Inside our electroporator lies a pulse board that carries up to 3,000 V. When the rear is opened for service, a hand or a loose cable must not drop onto it. I need a cover over the board.

Zero is the chassis floor under the board's centre; x runs along the board. The board measures 280 x 160 mm and its upper face lies 11.6 mm above the floor. M4 threads in the floor wait at x = ±60, y = ±100. High-voltage leads, 3 mm thick, rise to 42 mm above the board and leave past both of its short ends.

Room ends at y = -116, where the charger's foot begins, and at y = +114, the chassis's rear edge. The mains inlet hangs 121 mm above the floor.

The cover goes in and out from above, after the board. It carries only itself, in dry air, and must be earthed. Make it for 300 instruments a year.

Sheet steel bent to a hat section covers the board with one piece and four bends. Galvanised sheet, 1 mm thick, needs no paint, so the screws can tie it to the earthed chassis.

The hat is 290 mm long, 5 mm more than the board at each end. Its ends stay open, because the high-voltage leads leave there; they need no holes with edges to chafe on.

Inside it is 179 mm wide, which leaves 9.5 mm beside the board. The top's inner face lies 84.5 mm above the floor, 73 mm above the board. That keeps the sheet about 30 mm from the highest leads.

The feet turn outward and reach y = ±108, within the room at both sides. Their 4.5 mm holes then lie in the open, where a screwdriver reaches them from above, and the guard lifts off without touching the board.

CAD program (build123d, mm):

```python
"""Guard."""

from math import radians, sin, tan
from build123d import *

PULSE = (100, 150)
PULSE_SIZE = (280, 160)
GUARD_H = 85
Z = Vector(0, 0, 1)
CUT = Mode.SUBTRACT
SIDES = (-1, 1)


def grid(dx, dy, about=(0, 0)):
    return sorted({(about[0] + i * dx, about[1] + j * dy) for i in SIDES for j in SIDES})


GUARD_HOLES = grid(60, PULSE_SIZE[1] / 2 + 20, PULSE)


def path(points, radii, close=False):
    """Straight runs with a bend of the given radius at each corner."""
    edges, ends = [], []
    for k, (p, r) in enumerate(zip(points, radii)):
        a, b = (points[k - 1] - p).normalized(), (points[(k + 1) % len(points)] - p).normalized()
        if r <= 0 or not close and k in (0, len(points) - 1):
            ends.append((p, p))
            continue
        half = radians(a.get_angle(b)) / 2
        ends.append((p + a * (r / tan(half)), p + b * (r / tan(half))))
        edges.append(Edge.make_three_point_arc(ends[-1][0], p + (a + b).normalized() * (r / sin(half) - r), ends[-1][1]))
    runs = zip(ends, ends[1:] + ends[:1] * close)
    return Wire(edges + [Edge.make_line(a[1], b[0]) for a, b in runs if (a[1] - b[0]).length > 1e-6])


def outline(corners, inset=0):
    """A face from corners (u, v) or (u, v, radius), drawn in by inset."""
    if sum(a[0] * b[1] - a[1] * b[0] for a, b in zip(corners, corners[1:] + corners[:1])) < 0:
        corners = corners[::-1]
    given, points, radii = [Vector(c[0], c[1]) for c in corners], [], []
    for k, (p, c) in enumerate(zip(given, corners)):
        a, b = (p - given[k - 1]).normalized(), (given[(k + 1) % len(given)] - p).normalized()
        points.append(p + Z.cross(a + b) * (inset / (1 + a.dot(b))))
        radii.append(c[2] - inset * (1 if a.cross(b).Z > 0 else -1) if c[2:] else 0)
    return Face(path(points, radii, close=True))


def prism(corners, start, end, plane=Plane.XY, mode=Mode.ADD, inset=0, taper=0):
    face = plane.offset(start).location * outline(corners, inset)
    extrude(face, abs(end - start), plane.z_dir * (1 if end > start else -1), taper=taper, mode=mode)


def rods(places, d, start, end, plane=Plane.XY, mode=Mode.ADD):
    add([Solid.make_cylinder(d / 2, abs(end - start), Plane(plane.from_local_coords((u, v, min(start, end))), z_dir=plane.z_dir)) for u, v in places], mode=mode)


def holes(places, d, start, end, plane=Plane.XY):
    rods(places, d, start, end, plane, CUT)


def strip(line, t, r, start, end, plane):
    """Sheet of thickness t bent along a middle line, with inside radius r."""
    points, left, right = [Vector(p) for p in line], [], []
    for k, p in enumerate(points):
        a = (p - points[k - 1] if k else points[1] - p).normalized()
        b = (points[k + 1] - p).normalized() if k < len(points) - 1 else a
        shift, turn = Z.cross(a + b) * (t / 2 / (1 + a.dot(b))), a.cross(b).Z
        for side, way in ((left, 1), (right, -1)):
            q = p + shift * way
            side.append((q.X, q.Y, r + t * (turn * way < 0)) if abs(turn) > 1e-6 else (q.X, q.Y))
    prism(left + right[::-1], start, end, plane)


def shifted(places, by):
    return [(u + by[0], v + by[1]) for u, v in places]


half, top = PULSE_SIZE[1] / 2 + 10, GUARD_H
with BuildPart() as p:
    strip([(-half - 18, 0.5), (-half, 0.5), (-half, top), (half, top), (half, 0.5), (half + 18, 0.5)], 1, 1, -PULSE_SIZE[0] / 2 - 5, PULSE_SIZE[0] / 2 + 5, Plane.YZ)
    holes(shifted(GUARD_HOLES, (-PULSE[0], -PULSE[1])), 4.5, 0, 1)

result = p.part
```
